- Job: anchor the fixed end of an opening spring, which helps to part the contacts of an outdoor circuit breaker. There is one on each side of the box's centre plane, so 2,000 are needed a year.
- Base: the inner face of the box's right end plate, 4 mm mild steel.
- The spring hangs on a grooved pin, 8 mm in diameter and 18 mm long. The pin's axis is 12 mm in from the plate, 77 mm above the box's mounting face, and runs across the box.
- The spring's centre line is 36 mm from the centre plane, and its coils are 16 mm across. The pin's neck for the loop lies 14.1 mm from the pin's outer end.
- Pull: 2.4 N/mm x 71 mm = 170 N, straight away from the end plate, repeated at every operation.
- Dry interior of a weatherproof box.

The pull is small, but it acts beside the lug, so the pin is a cantilever and the plate bends. A 5 mm plate of S235, laser-cut and welded by its edge to the end plate, gives the pin enough length to grip.

The lug stands outside the spring, with its inner face 9 mm from the spring's centre line. The coils reach out 8 mm, so they clear it. Its outer face is then 14 mm from the loop, where the pin ends.

From the lug's middle the lever is 11.5 mm. Through the hole, 170 x 11.5 / (12 x 5²/6) = 39 MPa, which mild steel carries easily.

The plate is 20 mm wide with a round end, which leaves 6 mm of steel round the hole. The hole is drilled to 8 mm for the grooved pin to be pressed in.

The part in build123d (millimetres):

```python
"""Spring lug. The pin's axis is Z, and the straight edge at X = -12 is welded to the end plate."""

from math import radians, tan
from build123d import *

BOX_LONG = 760
END_THICK = 4
END = BOX_LONG / 2
END_INSIDE = END - END_THICK
POINTER_AT = (203, 104)
POINTER_LEAN = 28
EAR_THICK = 5
PIN_D = 8
FORK_ARM = 27
SPRING_PIN_AT = (POINTER_AT[0] + FORK_ARM * tan(radians(POINTER_LEAN)), POINTER_AT[1] - FORK_ARM)
SPRING_LUG_AT = (364, SPRING_PIN_AT[1])


def holes(diameter, *places):
    """Pierces the sketch that is being drawn."""
    with Locations(*places):
        Circle(diameter / 2, mode=Mode.SUBTRACT)


reach = END_INSIDE - SPRING_LUG_AT[0]
wide = 20
hole = PIN_D

with BuildPart() as plate:
    with BuildSketch():
        Circle(wide / 2)
        Rectangle(reach, wide, align=(Align.MAX, Align.CENTER))
        holes(hole, (0, 0))
    extrude(amount=EAR_THICK)

result = plate.part
```
